Where an end plate's fixing is hidden by another part, this pin draws it onto an aluminium beam with 3.7 kN and also locates it. Datum: the beam's end face, on the pin's axis, positive into the beam. The hole in the beam is 10 mm and 46 deep. The plate is 15 thick, with a reamed 10 mm hole and, in its outer face, a pocket 5 deep, 16.4 long and 10.4 wide; nothing may stand out of the pocket. An M10 cone-point screw (90° cone, 2.5 mm flat tip) comes in square to the pin at 28, parallel to the pocket's length, through a barrel with a 10.2 mm cross hole. Fully home, its tip is 0.1 past the pin's axis. At least 0.5 mm of draw must then remain. 800 a year.

The screw moves sideways and the pin must move lengthwise, so the pin has a 90° conical seat set off from the screw. I put its axis at 27.3, against the screw's 28: the cone bears on the far side of the seat, pulls the pin inward and still has 0.7 mm in hand.

The shank is 9.95 mm, close enough to locate the plate, and reaches 43 into the beam, with a 2 mm taper to find the barrel's hole. The head is 14 mm across and 4.8 thick, so it stays 0.2 under the plate's face. Two flats, 10.2 apart, fit the pocket and keep the seat facing the screw.

Seat and 3 mm pilot hole leave about 31 mm² of the shank: 3,700 / 31 = 120 MPa before bending, so I use C45 for its reserve. It is turned from bar; then the flats are milled and the seat is cut in a jig that holds the flats.

The model, in CadQuery:

```python
"""Connector pin. z = 0 is the beam's end. The cone screw enters the seat from +X, bears along its far side and draws the pin in."""

import cadquery as cq

WIDTH = 80
EDGE = 0.5  # broken edges and lead-ins
PLATE_T = 15
GRID = 20  # the pin's axis stands this far from the beam's middle
BARREL_FROM_END = 28
CONE_SCREW_L = 20
CONE_TIP = 2.5
CONE_SUNK = 0.1
PIN_D = 10
PIN_PLAY = 0.05
PIN_L = 43
PIN_TAPER = 2
PIN_HEAD_D, PIN_HEAD_H, PIN_FLATS, PIN_PILOT = 14, 4.8, 10.2, 3
PIN_POCKET_DEPTH = 5
PIN_DRAW = 0.7  # the seat's axis stands off the screw's by the draw that is left
PIN_SEAT_X = BARREL_FROM_END - PIN_DRAW
PIN_SEAT_DEPTH = CONE_SUNK + CONE_SCREW_L + CONE_TIP / 2 + PIN_DRAW - (WIDTH / 2 - GRID)  # of its apex, past the pin's axis

r, head, shoulder = (PIN_D - PIN_PLAY) / 2, PIN_HEAD_D / 2, PIN_POCKET_DEPTH - PLATE_T
top = shoulder - PIN_HEAD_H
pin = (
    cq.Workplane("XZ")
    .polyline([(0, PIN_L), (r - PIN_TAPER, PIN_L), (r, PIN_L - PIN_TAPER), (r, shoulder), (head, shoulder),
               (head, top + EDGE), (head - EDGE, top), (0, top)])
    .close()
    .revolve(360, (0, 0), (0, 1))
)
flats = (
    cq.Workplane("XY", origin=(0, 0, shoulder))
    .pushPoints([(0, side * (PIN_FLATS + PIN_HEAD_D) / 2) for side in (-1, 1)])
    .rect(PIN_HEAD_D, PIN_HEAD_D)
    .extrude(-PIN_HEAD_H)
)
apex = (-PIN_SEAT_DEPTH, 0, PIN_SEAT_X)
seat = (
    cq.Workplane("XZ", origin=apex)
    .polyline([(0, 0), (PIN_D, 0), (PIN_D, PIN_D)])
    .close()
    .revolve(360, (0, 0), (1, 0))
)
pilot = cq.Workplane("YZ", origin=apex).circle(PIN_PILOT / 2).extrude(PIN_D / 2, both=True)

result = pin.cut(flats).cut(seat).cut(pilot)
```
